Two of these sit end to end on the shaft of a 1 kW servo motor, each 22 mm long, and carry the magnets; that makes 40,000 a year. The shaft seat is 35.03 mm with a key 10 mm wide standing 3 mm proud, and each core takes eight arc magnets of 36.05 mm inner radius, 41 degrees wide and spaced at 45; the two rows must be offset by 7.5 degrees to calm the cogging. The pair passes on 14.3 N m at up to 3000 rpm, has to run in balance, and should bring at least 6 kg cm² of inertia, since the load's inertia is high.

Inertia is wanted here, so the core is solid: 72 mm outside and 35 in the bore, about 0.48 kg at 7.0 g/cm³. The pair gives 7.7 kg cm². The magnets' field in the core is nearly steady, so it needs no thin sheets.

Pressing and sintering forms the ribs, keyway and bore in one stroke, since the outline is the same along its length. Only the bore is ground, for a 0.03 mm press fit.

Eight ribs, 2 mm wide and 1 mm high, place the magnets with about 0.25 mm to spare on each side. The magnets' places lie 3.75 degrees off the keyway. The second core is the same part turned over, so its row falls 3.75 degrees the other way and the offset is 7.5, from one tool.

The key doesn't fill its keyway, so a groove opposite, 4 mm wide and 1.4 deep, offsets the missing mass. Both mouths of the bore are chamfered, because either end may go on first.

The model, in CadQuery:

```python
"""Rotor core. Its magnets lie half the skew off the keyway, so a second core, turned over, offsets its row by the whole skew"""

import cadquery as cq

LEAD_IN = 0.5
SHEET_T = 0.5
SHEETS = 88
STACK_L = SHEETS * SHEET_T
POLES = 8
SKEW = 7.5
CORE_D = 72
CORE_BORE = 35
CORE_L = STACK_L / 2
CORE_RIB_W, CORE_RIB_H = 2, 1
KEY_W = 10
HUB_KEYWAY = 3.3
COUNTER_W, COUNTER_DEPTH = 4, 1.4  # a groove opposite the keyway offsets what the key leaves unfilled


def core_body():
    rib = (
        cq.Workplane("XY")
        .box(2 * CORE_RIB_H, CORE_RIB_W, CORE_L, centered=(True, True, False))
        .edges("|Z")
        .fillet(0.4)
        .val()
    )
    ribs = (
        cq.Workplane("XY")
        .polarArray(CORE_D / 2, (SKEW + 360 / POLES) / 2, 360, POLES)
        .eachpoint(lambda loc: rib.moved(loc), True)
    )
    return cq.Workplane("XY").circle(CORE_D / 2).extrude(CORE_L).union(ribs)


def core_bore(bore):
    keyway = (
        cq.Workplane("XY")
        .box(KEY_W + 0.04, CORE_BORE / 2 + HUB_KEYWAY, CORE_L, centered=(True, False, False))
        .edges("|Z")
        .fillet(0.3)
    )
    counter = (
        cq.Workplane("XY")
        .box(COUNTER_W, CORE_BORE / 2 + COUNTER_DEPTH, CORE_L, centered=(True, False, False))
        .edges("|Z")
        .fillet(0.5)
        .translate((0, -(CORE_BORE / 2 + COUNTER_DEPTH), 0))
    )
    return cq.Workplane("XY").circle(bore / 2).extrude(CORE_L).union(keyway).union(counter)


bore = CORE_BORE

mouth, land = CORE_BORE / 2 + LEAD_IN, 0.35
core = core_body().cut(core_bore(bore))
for z, way in ((0, 1), (CORE_L, -1)):
    lead_in = (
        cq.Workplane("XZ")
        .polyline([(0, z), (mouth, z), (mouth - land, z + way * land), (0, z + way * land)])
        .close()
        .revolve(360, (0, 0, 0), (0, 1, 0))
    )
    core = core.cut(lead_in)

result = core
```
